The thumb of a child's prosthetic hand swings 60° in a fork, and this part is the fork's removable cheek, which lets the thumb be fitted and ends the ball of the thumb. From its flat joint face, a 3 mm axle enters by 3 mm and bears about 55 N; in axes centred on that axle, x along the open thumb and z toward its back, a 2 mm pin at (−2.8, 8.6) enters by 2 mm, an M2 screw arrives at (−6.1, 13.4), and at (−13.1, 7.3) a 10 mm square spool housing, its sides turned 50° from x toward z, stands 0.2 mm past the face and its 9.2 mm bearing and spool 0.8 mm. A wire eye swings on the pin, its near side 4.95 mm before the face, and must not slide along it; the thumb's hood sweeps round the cheek at 9.3 mm radius, and with the thumb open its flat rim lies 8.7 mm from the axle, square to the line midway between x and z.

A removable cheek lets drive, axle and thumb go in from the side. One M2 screw into a melted-in insert is enough to hold it, because axle and pin both enter the cap and keep it from turning.

The axle's bore is 3.2 mm wide and 3.1 mm deep. Less the chamfers, 2.3 mm bears: 55 / (3 × 2.3) = 8 MPa, which ABS can carry.

Round the pin a 4.2 mm boss stands 4.8 mm out of the joint face and stops 0.15 mm short of the wire's eye, so no clip is needed to keep the eye in place. A stepped square recess clears the spool's housing and bearing.

The cheek is rounded to 9 mm, 0.3 mm inside the thumb's hood. Outside, the cap carries on the ball of the thumb and ends in flat facets.

It's printed in ABS with the joint face up, on supports, and then painted.

The model, in CadQuery:

```python
"""Thumb mount cap.

Drawn in the arm's axes: the origin is the wrist, X runs to the fingertips, Y to the thumb's side and Z out of the back of the hand.
THUMB places the brief's axes in these; there Y runs along the axle, the joint face is y = -5, and the cap's body lies on its -Y side.
"""

import math
import cadquery as cq

FAR = 90
LEAD_IN = 0.4
FROM_Y = cq.Location((0, 0, 0), (90, 0, 0))
M2_INSERT = (3, 3)
JOINT_PLAY = 0.3
AXLE_BORE = 3.2
LUG_SLOT = 10
TENDON_D = 0.5
TENDON_R = 5.6
MOUNT = cq.Location((46, 32.5, -21), (0, 0, -31)) * cq.Location((0, 0, 0), (191, 0, 0))
THUMB_OPEN = 58
THUMB = MOUNT * cq.Location((0, 0, 0), (0, -THUMB_OPEN, 0))
CHEEK_R = 9
HOOD_RIM = 8.7
LINK_PIN_R, LINK_PIN_ANGLE, LINK_PIN_D, LINK_PIN_YS, LINK_BOSS_D = 9, 108, 2, (-7, 5), 4.2
LINK_Y = -0.5
THENAR_ROWS = [(-10.4, 14, 7, -17.5, 3, 5, -6.6), (-5, 15.3, 9.6, -18.6, 3, 5, -7), (3, 15.8, 10, -19.5, 3, 5, -7.4), (11, 16.2, 9, -20, 3, 4, -8.2),
               (20, 14.8, 5, -21, 3, 3, -11.2), (31, 12, 1.6, -20, 3, 3, -12.6), (41, 10, 0.6, -19, 3, 3, -12.6), (47, 8, -3, -19, 2.6, 2.6, -12), (52, 4, -10, -19, 2, 2, -11)]
THUMB_MOTOR_R = 15
THUMB_MOTOR_ANGLE = 151
CAP_SCREW = (-6.1, 13.4)
THUMB_AXLE_L = 16
FACET_AT = -3.5
FACET_TURN = 11
FACET_SLOPE = 19
FLAT_CORNER, FLAT_SLOPE = (-7.6, -6, -18.6), 11  # the sunken flat on the cap, toward the index
MOTOR_PLAY = 0.2
BEARING_W = 2.5
BEARING_FLANGE_D = 9.2
BEARING_FLANGE_T = 0.6
HOUSING_W = 10
HOUSING_L = 9
SPOOL_BARREL = 5
SPOOL_GROOVE = 1.6
SPOOL_FLANGE = 0.9
SPOOL_START = 0.9
SPOOL_SHOULDER_L = 0.2
SPOOL_L, SPOOL_HUB = HOUSING_L + 2 * BEARING_FLANGE_T, BEARING_W + SPOOL_SHOULDER_L + SPOOL_FLANGE
SPOOL_R = (SPOOL_BARREL + TENDON_D) / 2
TENDON_PLANE, HOUSING_START = SPOOL_START + SPOOL_HUB + SPOOL_GROOVE / 2, SPOOL_START + BEARING_FLANGE_T
DRIVE_NOSE = SPOOL_START + SPOOL_L + MOTOR_PLAY
EYE_T = 0.5
CRIMP_D = 1.8
CRIMP_Z = CRIMP_D / 2 + 0.05


def polar(r, degrees):
    return r * math.cos(math.radians(degrees)), r * math.sin(math.radians(degrees))


def last_at(values, s):
    """The index of the last of the rising values that is not above s."""
    return sum(v <= s for v in values) - 1


def smooth(rows, s):
    """The row at s on a curve through rows that never overshoots them; the first number of a row is its place."""
    k = min(max(last_at([r[0] for r in rows], s), 0), len(rows) - 2)
    rates = [[(v - u) / (b[0] - a[0]) for u, v in zip(a, b)] for a, b in zip(rows, rows[1:])]
    slopes = [rates[0], *([2 * p * q / (p + q) if p * q > 0 else 0 for p, q in zip(a, b)] for a, b in zip(rates, rates[1:])), rates[-1]]
    h = rows[k + 1][0] - rows[k][0]
    t = (s - rows[k][0]) / h
    return [(1 + 2 * t) * (1 - t) ** 2 * a + t * (1 - t) ** 2 * h * p + t * t * (3 - 2 * t) * b + t * t * (t - 1) * h * q for a, b, p, q in zip(rows[k], rows[k + 1], slopes[k], slopes[k + 1])]


def section(x, half, top, bottom, n_top, n_bottom, side, mid, count=24):
    """A closed outline across X; fullness 2 is an ellipse, 4 nearly square."""
    fine = []
    for k in range(721):
        c, s = polar(1, k / 2 - 90)
        n, high = (n_top, top - mid) if s > 0 else (n_bottom, mid - bottom)
        r = (abs(c) ** n + abs(s) ** n) ** (-1 / n)
        fine.append(cq.Vector(x, side + half * r * c, mid + high * r * s))
    run = [0]
    for a, b in zip(fine, fine[1:]):
        run.append(run[-1] + (b - a).Length)
    points = []
    for k in range(count):
        s = run[-1] * k / count
        i = last_at(run, s)
        points.append(fine[i] + (fine[i + 1] - fine[i]) * ((s - run[i]) / (run[i + 1] - run[i])))
    return cq.Wire.assembleEdges([cq.Edge.makeSpline(points, periodic=True, parameters=list(range(count + 1)))])


def skin(rows, count=14):
    """A smooth solid along X through rows."""
    rows = [(*r, (r[2] + r[3]) / 2) for r in rows]
    return cq.Solid.makeLoft([section(*smooth(rows, rows[0][0] + (rows[-1][0] - rows[0][0]) * k / (count - 1))) for k in range(count)])


def thenar_skin():
    body = skin([(*r[:6], -r[6]) for r in THENAR_ROWS], count=22)
    return cq.Workplane(obj=body.moved(MOUNT * cq.Location((0, 0, 0), (0, 0, 90))))


def across(y):
    """A workplane across the thumb's axle at y, drawn in x and z; it extrudes toward -Y."""
    return cq.Workplane(cq.Plane(THUMB * cq.Location((0, y, 0)) * FROM_Y))


THUMB_TANGENT = THUMB_MOTOR_ANGLE + math.degrees(math.acos((TENDON_R - SPOOL_R) / THUMB_MOTOR_R))
THUMB_DRIVE = (
    THUMB
    * cq.Location((0, 0, 0), (0, -THUMB_MOTOR_ANGLE, 0))
    * cq.Location((THUMB_MOTOR_R, TENDON_PLANE, 0), (0, THUMB_MOTOR_ANGLE + 90 - THUMB_TANGENT, 0))
    * FROM_Y
)
LINK_PIN = polar(LINK_PIN_R, LINK_PIN_ANGLE)
LINK_EYE_Y = LINK_Y + CRIMP_Z


def thumb_mount():
    """The ball of the thumb, cut back to the hood's rim and to the round cheeks of its fork."""
    swept = (
        across(24)
        .transformed(rotate=(0, 0, 45))
        .center(HOOD_RIM - JOINT_PLAY + 15, 0)
        .rect(30, 60)
        .extrude(36)
        .union(
            across(24)
            .moveTo(0, 0)
            .lineTo(*polar(30, -25))
            .threePointArc(polar(30, 2.5), polar(30, 30))
            .close()
            .extrude(36)
        )
        .cut(across(24).circle(CHEEK_R).extrude(36))
    )
    return thenar_skin().cut(swept)


face = -LUG_SLOT / 2
cap = thumb_mount().intersect(across(face).rect(FAR, FAR).extrude(FAR + face))

facet = MOUNT * cq.Location((FACET_AT, THENAR_ROWS[0][0], -6), (0, FACET_TURN, 0)) * cq.Location((0, 0, 0), (0, 0, FACET_SLOPE))
cap = cap.cut(cq.Workplane(cq.Plane(facet)).center(-5, -FAR).box(FAR + 5, FAR, FAR, centered=(False, False, True)))

flat = MOUNT * cq.Location(FLAT_CORNER, (0, FACET_TURN, 0)) * cq.Location((0, 0, 0), (FLAT_SLOPE, 0, 0))
cap = cap.cut(cq.Workplane(cq.Plane(flat)).center(0, -FAR).box(FAR, FAR, FAR, centered=(False, False, True)))

for d, depth in ((HOUSING_W, HOUSING_START + HOUSING_L + MOTOR_PLAY), (BEARING_FLANGE_D, DRIVE_NOSE)):  # the seat of the spool's housing
    cap = cap.cut(cq.Workplane(cq.Plane(THUMB_DRIVE)).rect(d + 2 * MOTOR_PLAY, d + 2 * MOTOR_PLAY).extrude(depth))

# the axle's bore, with a chamfered mouth
bore_end = -THUMB_AXLE_L / 2 - 0.1
axle_bore = (
    cq.Workplane(cq.Plane(THUMB))
    .polyline([
        (0, face),
        (AXLE_BORE / 2 + LEAD_IN, face),
        (AXLE_BORE / 2, face - LEAD_IN),
        (AXLE_BORE / 2, bore_end),
        (0, bore_end),
    ])
    .close()
    .revolve(360, (0, 0), (0, 1))
)
cap = cap.cut(axle_bore)

boss_end = LINK_EYE_Y - EYE_T - 0.15
cap = cap.union(across(boss_end).center(*LINK_PIN).circle(LINK_BOSS_D / 2).extrude(boss_end - face))  # keeps the link's eye on its pin
cap = cap.cut(across(0).center(*LINK_PIN).circle((LINK_PIN_D + JOINT_PLAY) / 2).extrude(JOINT_PLAY - LINK_PIN_YS[0]))
cap = cap.cut(across(face).center(*CAP_SCREW).circle(M2_INSERT[0] / 2).extrude(M2_INSERT[1] + 0.5))

result = cap
```
